Design the closed end of a battery's pressure housing for 3,000 m of seawater, 30 MPa; two are built a year. The tube is 240 mm outside. From its end face the bore is 211 mm for 17 mm, then tapers over 4 mm to 208 mm, which it keeps to 39 mm, and four M5 screws enter radially 9 mm in, at 45° to the upright. Inside, 25 kg of battery stands out from the lid on three M6 rods, on a 78 mm radius with one at the top. Outside come three 5/8-18 UNF connectors on a 32 mm radius in line with the rods, a relief valve of the same thread 42 mm below centre, an M10 × 1 vacuum plug at the centre, a zinc anode on an M8 screw 98 mm below centre, and M8 screws 100 mm to each side for straps that hold the housing.

A flat lid gives every fitting a square seat, so it must be thick. Held at the tube's inner edge, 106 mm out, a 48 mm floor bends with 1.24 × 30 × (106 / 48)² = 181 MPa. A port about doubles that at its edge. 6061 would yield there; 7075-T6 is near its limit in stock this thick, so the lid is proved in a pressure chamber.

It is turned from bar, drilled and tapped in a jig, and hard anodised, all but the anode's seat. That is masked and stays bare, since the film insulates and the zinc guards only metal that it touches. A 24 mm flange bears on the tube's end with about 145 MPa. The plug reaches 38 mm in and has two grooves for 3.5 mm O-rings, squeezed 21%. The M5 threads lie ahead of both, on the wet side, so they can't leak inward.

The rods' threads are blind and 15 mm deep, and leave 30 mm of solid metal under the drill.

The part in build123d (millimetres):

```python
"""Battery lid. Z runs inward from its outer face, so the tube's end face is at z = 24; Y is up."""

import math
from build123d import *

HOUSING_R = 120
SEAL_R, MOUTH_R, MOUTH_L, PLUG_L, PLUG_BORE_R = 104, 105.5, 17, 38, 88
PLUG_PLAY = 0.06  # on the radius: the middle of H8/f7
SEAL_GROOVES = (23, 30.5)
SEAL_GROOVE_W = 4.3
SEAL_GROOVE_R = 101.25
LID_T = 24
LID_FLOOR = 48
LID_TAP = 15
JOINT_SCREW_Z = 9
JOINT_SCREWS = (45, 135, 225, 315)
JOINT_TAP = 8
PORT_D, PORT_PITCH = 15.875, 1.411  # 5/8-18 UNF bulkhead connectors
PORTS = [(32, a) for a in (90, 210, 330)] + [(72, 22.5 + 45 * k) for k in range(8)]  # radius, angle
VALVE_PORT = (42, 270)  # the relief valve opens at 0.7 bar, a tenth of what the screws of the joints hold
LID_ANODE_R = 98
STRAP_R = 100
PACK_ROD_R = 78
PACK_RODS = (90, 210, 330)
PITCH = {3: 0.5, 4: 0.7, 5: 0.8, 6: 1, 8: 1.25, 10: 1.5, 12: 1.75}


def sin(degrees):
    return math.sin(math.radians(degrees))


def cos(degrees):
    return math.cos(math.radians(degrees))


def polar(radius, degrees):
    return radius * cos(degrees), radius * sin(degrees)


def plain(at, along, d, depth, countersink=None):
    hole = {"at": tuple(at), "along": tuple(along), "d": d, "depth": depth}
    return hole | {"countersink": countersink} if countersink else hole


def tapped(at, along, thread, depth, pitch=None):
    """A thread of that depth; the drill goes three pitches further."""
    pitch = pitch or PITCH[thread]
    hole = plain(at, along, round(thread - pitch + 0.01, 1), depth + 3 * pitch) | {"tap": thread, "tap_depth": depth}
    return hole if pitch == PITCH.get(thread) else hole | {"pitch": pitch}


def drill(holes):
    """Cuts the holes from the piece that is being built."""
    cutters = []
    for hole in holes:
        r, depth = hole["d"] / 2, hole["depth"]
        rim = [(r, -0.5), (r, depth)]
        if "tap" in hole:
            rim = [(hole["tap"] / 2, -0.5), (hole["tap"] / 2, hole["tap_depth"]), (r, hole["tap_depth"]), (r, depth)]
        if "countersink" in hole:
            rim = [(hole["countersink"] / 2 + 4, -4), (r, hole["countersink"] / 2 - r), (r, depth)]
        section = Face(Wire.make_polygon([(x, 0, z) for x, z in [(0, rim[0][1]), *rim, (0, depth)]]))
        cutters.append(Plane(hole["at"], z_dir=hole["along"]) * Solid.revolve(section, 360, Axis.Z))
    add(cutters, mode=Mode.SUBTRACT)


def arc_middle(a, b, radius):
    """The middle of the arc from a to b; a positive radius bulges to the right."""
    dx, dy, chord = b[0] - a[0], b[1] - a[1], math.dist(a[:2], b[:2])
    rise = math.copysign(abs(radius) - math.sqrt(max(radius ** 2 - chord ** 2 / 4, 0)), radius) / chord
    return (a[0] + b[0]) / 2 + dy * rise, (a[1] + b[1]) / 2 - dx * rise


def turned(outside, inside=()):
    """The section of a round piece. Both lists run along Z as (radius, z), or (radius, z, R) at the end of an arc."""
    inside = inside or [(0, outside[0][1]), (0, outside[-1][1])]
    with BuildSketch(Plane.XZ, mode=Mode.PRIVATE) as section:
        with BuildLine():
            ends = [(outside[k][:2], inside[k][:2]) for k in (0, -1)]
            for a, b in [*zip(outside, outside[1:]), *zip(inside, inside[1:]), *ends]:
                if len(b) > 2:
                    ThreePointArc(a[:2], arc_middle(a, b, b[2]), b[:2])
                elif math.dist(a[:2], b) > 1e-6:
                    Line(a[:2], b)
        make_face()
    return section.sketch


def groove(grooves):
    """Cuts outside grooves, given as (radius of the floor, z, width)."""
    for radius, z, width in grooves:
        revolve(turned([(radius + 6, z), (radius + 6, z + width)], [(radius, z), (radius, z + width)]), Axis.Z, mode=Mode.SUBTRACT)


def plug_outside(shoulder, way):
    """The stepped plug that enters a tube, listed along Z; way is the side of the shoulder that it stands on."""
    rows = [(MOUTH_R - PLUG_PLAY, 0), (MOUTH_R - PLUG_PLAY, MOUTH_L - 1), (SEAL_R - PLUG_PLAY, MOUTH_L + 0.5), (SEAL_R - PLUG_PLAY, PLUG_L - 1), (SEAL_R - 0.6, PLUG_L)]
    return [(r, shoulder + way * z) for r, z in rows][::way]


def plug_grooves(shoulder, way):
    return [(SEAL_GROOVE_R, shoulder + way * (z + SEAL_GROOVE_W / 2) - SEAL_GROOVE_W / 2, SEAL_GROOVE_W) for z in SEAL_GROOVES]


def plug_holes(shoulder, way):
    return [tapped((*polar(MOUTH_R - PLUG_PLAY, a), shoulder + way * JOINT_SCREW_Z), (*polar(-1, a), 0), 5, JOINT_TAP) for a in JOINT_SCREWS]


LID_OUTSIDE = [(HOUSING_R - 3, 0), (HOUSING_R, 5), (HOUSING_R, LID_T), *plug_outside(LID_T, 1)]  # the bevel leads it on to the supports that carry the housing
LID_INSIDE = [(0, 0), (0, LID_FLOOR), (PLUG_BORE_R - 2, LID_FLOOR), (PLUG_BORE_R, LID_FLOOR + 2, 2), (PLUG_BORE_R, LID_T + PLUG_L)]


def lid_face_holes(ports):
    """Ports for the connectors and the relief valve, the M10 x 1 port for the vacuum plug, and the threads for the straps and the anode."""
    through = {"depth": LID_FLOOR + 1}
    return ([tapped((*polar(*port), 0), (0, 0, 1), PORT_D, 18, PORT_PITCH) | through for port in [*ports, VALVE_PORT]] + [tapped((0, 0, 0), (0, 0, 1), 10, 12, 1) | through]
            + [tapped((*at, 0), (0, 0, 1), 8, 14) for at in ((-STRAP_R, 0), (STRAP_R, 0), (0, -LID_ANODE_R))])


def lid_floor_holes(places):
    return [tapped((*at, LID_FLOOR), (0, 0, -1), 6, LID_TAP) for at in places]


BATTERY_LID = (lid_face_holes(PORTS[:3]), lid_floor_holes([polar(PACK_ROD_R, a) for a in PACK_RODS]))


def lid(face_holes, floor_holes):
    with BuildPart() as cap:
        revolve(turned([(0, 0), *LID_OUTSIDE], LID_INSIDE), Axis.Z)
        groove(plug_grooves(LID_T, 1))
        drill(face_holes + floor_holes + plug_holes(LID_T, 1))
    return cap.part


result = lid(*BATTERY_LID)
```
